Two gripper jaws slide past each other in parallel slots. When the air fails, a clamp presses one jaw sideways with 1,500 N, and this part has to pass that force to the other jaw. It also serves as a brake face for both.

Datum: the axis midway between the jaws, and the floor the part lies on. The jaws' hardened side faces stand 11.05 mm to each side of the axis and reach up to 3.2 mm. A 7.97 mm journal stands on the axis, and a 3 mm dowel 7.8 mm from it, along the jaws' travel. The part lies in a round pocket of 23 mm. A pinion turns above it, its underside 3.05 mm over the floor.

The jaws have 0.04 mm of side play, which the part must follow without loading journal or dowel. It runs in grease. Quantity: 400 a year.

The part must float, stay square to the jaws and survive steel sliding on it under load. I make it a disc, 22.85 mm across and 3 mm thick, with two ground flats 22.1 mm apart that face the jaws. It is turned and drilled from 100Cr6, hardened right through and ground on both faces and both flats.

Each flat is 5.8 mm long, less at its chamfered edges, and bears on about 16.6 mm², so the clamp presses with 1,500 / 16.6 = 90 N/mm².

The journal's hole is 8.2 mm and the dowel's 3.2 mm. Both leave at least 0.1 mm a side, more than the jaws' 0.04 mm, so the squeeze goes from jaw to jaw and never into the pins. The dowel only keeps the flats parallel to the jaws. Its hole leaves the narrowest section: 750 N over 4.1 × 3 mm, or 61 N/mm² on average.

CAD program (build123d, mm):

```python
"""Thrust disc. Its flats bear on the jaws; journal and pin have play in it, and only keep it in place."""

import math
from collections import namedtuple
from build123d import *

Cut = namedtuple("Cut", "kind d depth pitch", defaults=(0,))
Holes = namedtuple("Holes", "name normal points lead cuts")
UP = (0, 0, 1)
DRILL_ANGLE = 140
EDGE = 0.3
CONE, CONE_ANGLE = 0.9, 30  # for cuts of the kind "cone"; this disc has none
CONE_L = CONE / 2 / math.tan(math.radians(CONE_ANGLE))
DISC_D = 22.85
DISC_T = 3
DISC_FLATS = 22.1
DISC_PIN_X = -7.8
JOURNAL_D = 8
DISC_HOLES = [Holes(name, UP, [(x, 0, DISC_T)], 0, [Cut("drill", d, DISC_T + 1)]) for name, x, d in (("journal", 0, JOURNAL_D + 0.2), ("pin", DISC_PIN_X, 3.2))]


def at(point, normal, spin=0):
    """The place at point whose z is normal, turned about it by spin; its x is the program's x, or y where normal lies along x."""
    return Plane(point, x_dir=(0, 1, 0) if normal[0] else (1, 0, 0), z_dir=normal).location * Rot(0, 0, spin)


def point_length(d):
    return d / 2 / math.tan(math.radians(DRILL_ANGLE / 2))


def section(points):
    """A half section of (diameter, z) points, to revolve about z."""
    with BuildSketch(Plane.XZ) as sketch:
        Polygon(*[(d / 2, z) for d, z in points], align=None)
    return sketch.sketch


def hole_form(holes):
    """The room of one hole, its mouth at the origin."""
    widest = max(cut.d for cut in holes.cuts)
    with BuildPart() as form:
        for cut in holes.cuts:
            if cut.kind == "cone":
                revolve(section([(0, -cut.depth), (cut.d + CONE, -cut.depth), (cut.d, -cut.depth - CONE_L), (0, -cut.depth - CONE_L)]), Axis.Z)
            else:
                point = point_length(cut.d) if cut.kind == "drill" else 0
                revolve(section([(0, 0), (cut.d, 0), (cut.d, -cut.depth), (0, -cut.depth - point)]), Axis.Z)
        if holes.lead:
            revolve(section([(0, 0), (widest + 2 * holes.lead, 0), (widest, -holes.lead), (0, -holes.lead)]), Axis.Z)
    return form.part


def hole_forms(*table):
    return [at(point, holes.normal) * form for holes in table for form in [hole_form(holes)] for point in holes.points]


def solid_section(outline):
    return section([(0, outline[0][1]), *outline, (0, outline[-1][1])])


DISC_OUTLINE = [(DISC_D - 2 * EDGE, 0), (DISC_D, EDGE), (DISC_D, DISC_T - EDGE), (DISC_D - 2 * EDGE, DISC_T)]

with BuildPart() as disc:
    revolve(solid_section(DISC_OUTLINE), Axis.Z)
    Box(DISC_D, DISC_FLATS, DISC_T, align=(Align.CENTER, Align.CENTER, Align.MIN), mode=Mode.INTERSECT)
    add(hole_forms(*DISC_HOLES), mode=Mode.SUBTRACT)

result = disc.part
```
